A robot's arm swings ±45° at 16° a second round a fixed steel axle 24.97 mm in diameter, and its outer plate, 4 mm thick aluminium with a 28 mm bore, needs a lining there that keeps the axle and one fixed neighbour off it without grease in dust and mud. A separate sleeve already centres the arm, so this piece must carry no radial load. On one side a fixed aluminium face, 44 mm across, stands 1.5 mm from the plate; on the other a steel washer of 35 mm outside diameter lies against it, and twenty pieces a year are needed.

The fixed face rubs here, and nobody will grease it. Acetal slides dry on aluminium and turns cleanly from bar.

The body is 28.08 mm in diameter, so it presses into the 28 mm bore with 0.08 mm of grip and needs no other fixing. It is 4 mm long, flush with the plate, and does not hold the washer off. A flange of 35 × 1.5 mm fills the space to the fixed face and becomes the thrust surface on that side. Once the arm is in place, that face also keeps the bush from working out.

The bore is turned to 25.25 mm, 0.28 mm over the axle. Pressed into the plate, so thin a ring closes by about its 0.08 mm of grip, which leaves about 0.20 mm. A close fit would fight the sleeve that centres the arm, and would take load that this thin ring is not meant to have. Edges are chamfered 0.3 mm, which helps it start in the plate.

The part in CadQuery (millimetres):

```python
"""Short bush. In the arm's outer plate; the fixed aluminium face shuts its flange in. The flange's underside, which lies on the plate, is z = 0, and z points to that face."""

import cadquery as cq

AXLE_D = 25
BUSH_OD = 28
BUSH_FLANGE = (35, 1.5)
SHORT_BUSH = 5.5
BUSH_EDGE = 0.3

sleeve = cq.Workplane("XY").circle((BUSH_OD + 0.08) / 2).extrude(BUSH_FLANGE[1] - SHORT_BUSH)  # only the sleeve centres the arm

bush = (
    cq.Workplane("XY")
    .circle(BUSH_FLANGE[0] / 2)
    .extrude(BUSH_FLANGE[1])
    .faces("<Z")
    .edges()
    .chamfer(BUSH_EDGE)
    .union(sleeve)
    .faces(">Z")
    .workplane(origin=(0, 0, 0))
    .hole(AXLE_D + 0.25)
    .edges("<Z or >Z")
    .chamfer(BUSH_EDGE)
)

result = bush
```
